This plate carries a servo on a robot's shoulder reducer and closes the reducer's grease room.

Datum: the reducer flange's outer face, and its axis.
- The flange is 325 mm across, with sixteen holes for M12 on a 304 mm circle. The same screws hold reducer and plate to the turret. An O-ring lies in the face, within 269 mm. Inside 245 mm the reducer is open to its grease room.
- The turret's bore round it is 340 mm and stands 12 mm above the face.
- The motor's face is 33 mm up. It has a 114.3 mm pilot, four M12 screws on a 200 mm circle, and a 180 mm square flange, 232 mm over its corners.
- A 60 mm gear hub turns through the middle and needs a 60 × 80 × 8 mm seal.

The motor weighs 40 kg, overhangs and gives 88 N m at peak. Grease must go in from outside. 400 a year.

The plate centres the motor on the reducer, so its rim, pilot and seal bore must run true to each other. I mill it from a sawn disc of 6061-T6, with all three in one set-up. It weighs about 5.5 kg; steel would weigh 16.

- *Middle:* 33 mm thick and 240 mm across, to back the motor's corners. The motor's threads are 22 mm deep and blind, so no grease leaks past them.
- *Bores:* 114.3 mm for the pilot, 80 for the seal, and 66 to clear the hub. The seal's rubber is a few tenths of a millimetre oversize, and a sharp mouth can shave it as it is pressed in. So the seal bore has a lead-in 1 mm deep at 20°, which opens its mouth to 80.7 mm.
- *Screw groove:* only 16 mm thick, so that heads and washers stay below the motor's face. At 40 kN of preload a bare M12 head would press 360 MPa into the aluminium; a 24 mm washer brings that to 130.
- *Rim:* 22 mm high, a close fit in the turret's 340 mm bore.
- *Grease:* two M10×1 ports, 106 mm from the axis, just outside the motor's flange.

The model, in CadQuery:

```python
"""Motor plate."""

import cadquery as cq

LEAD_IN = 1  # chamfer at the mouth of a bored seat
SEAL_FLARE = 0.36  # what a seal bore's radius gains over the depth of its lead-in, at 20 degrees
SLIP = 0.04  # what the rim's radius is under that of its bore
CASE_SCREWS = (304, 16)
CASE_SCREW_CLEAR = 13.5  # M12
MOTOR_PLATE_D, MOTOR_PLATE_T, MOTOR_PLATE_WEB, MOTOR_PLATE_RIM, MOTOR_PLATE_GROOVE = 340, 33, 16, 22, (240, 330)
PLATE_PORTS = [(0, 106), (0, -106)]
PORT_D = 10
SERVO_PILOT, SERVO_PILOT_DEPTH = 114.3, 5
SERVO_PCD = 200
SERVO_SCREW, SERVO_TAP_DEPTH = 12, 22
SERVO_DRILL, SERVO_DRILL_DEPTH = 10.3, 27.25
SEAL_D, SEAL_DEPTH = 80, 20
GEAR_HUB = 60


def spun(points):
    return cq.Workplane("XZ").polyline(points).close().revolve(360, (0, 0), (0, 1))


# the plate, with its groove and raised middle
r, (inner, outer) = MOTOR_PLATE_D / 2 - SLIP, MOTOR_PLATE_GROOVE
blank = spun([
    (0, 0),
    (r, 0),
    (r, MOTOR_PLATE_RIM),
    (outer / 2, MOTOR_PLATE_RIM),
    (outer / 2, MOTOR_PLATE_WEB),
    (inner / 2, MOTOR_PLATE_WEB),
    (inner / 2, MOTOR_PLATE_T),
    (0, MOTOR_PLATE_T),
])

# servo pilot, seal bore and gear clearance, down from the top face
pilot_r, seal_r, hub_r = SERVO_PILOT / 2, SEAL_D / 2, GEAR_HUB / 2 + 3
bore = spun([
    (0, 1),
    (pilot_r + LEAD_IN, 1),
    (pilot_r + LEAD_IN, 0),
    (pilot_r, -LEAD_IN),
    (pilot_r, -SERVO_PILOT_DEPTH),
    (seal_r + SEAL_FLARE, -SERVO_PILOT_DEPTH),
    (seal_r, -SERVO_PILOT_DEPTH - LEAD_IN),
    (seal_r, -SEAL_DEPTH),
    (hub_r, -SEAL_DEPTH),
    (hub_r, -MOTOR_PLATE_T - 0.5),
    (0, -MOTOR_PLATE_T - 0.5),
]).translate((0, 0, MOTOR_PLATE_T))

# blind tapped holes for the servo's screws
drill_r = SERVO_DRILL / 2
drill = spun([
    (0, 1),
    (SERVO_SCREW / 2, 1),
    (SERVO_SCREW / 2, -SERVO_TAP_DEPTH),
    (drill_r, -SERVO_TAP_DEPTH),
    (drill_r, -SERVO_DRILL_DEPTH),
    (0, -SERVO_DRILL_DEPTH - 0.6 * drill_r),
]).val()
servo_holes = (
    cq.Workplane("XY", origin=(0, 0, MOTOR_PLATE_T))
    .polarArray(SERVO_PCD / 2, 45, 360, 4)
    .eachpoint(lambda loc: drill.moved(loc), useLocalCoordinates=True)
)

# case screws and ports go right through
case_holes = (
    cq.Workplane("XY", origin=(0, 0, -1))
    .polarArray(CASE_SCREWS[0] / 2, 0, 360, CASE_SCREWS[1])
    .circle(CASE_SCREW_CLEAR / 2)
    .extrude(MOTOR_PLATE_WEB + 2)
)
ports = (
    cq.Workplane("XY", origin=(0, 0, -1))
    .pushPoints(PLATE_PORTS)
    .circle(PORT_D / 2)
    .extrude(MOTOR_PLATE_T + 2)
)

result = blank.cut(bore).cut(case_holes).cut(servo_holes).cut(ports)
```
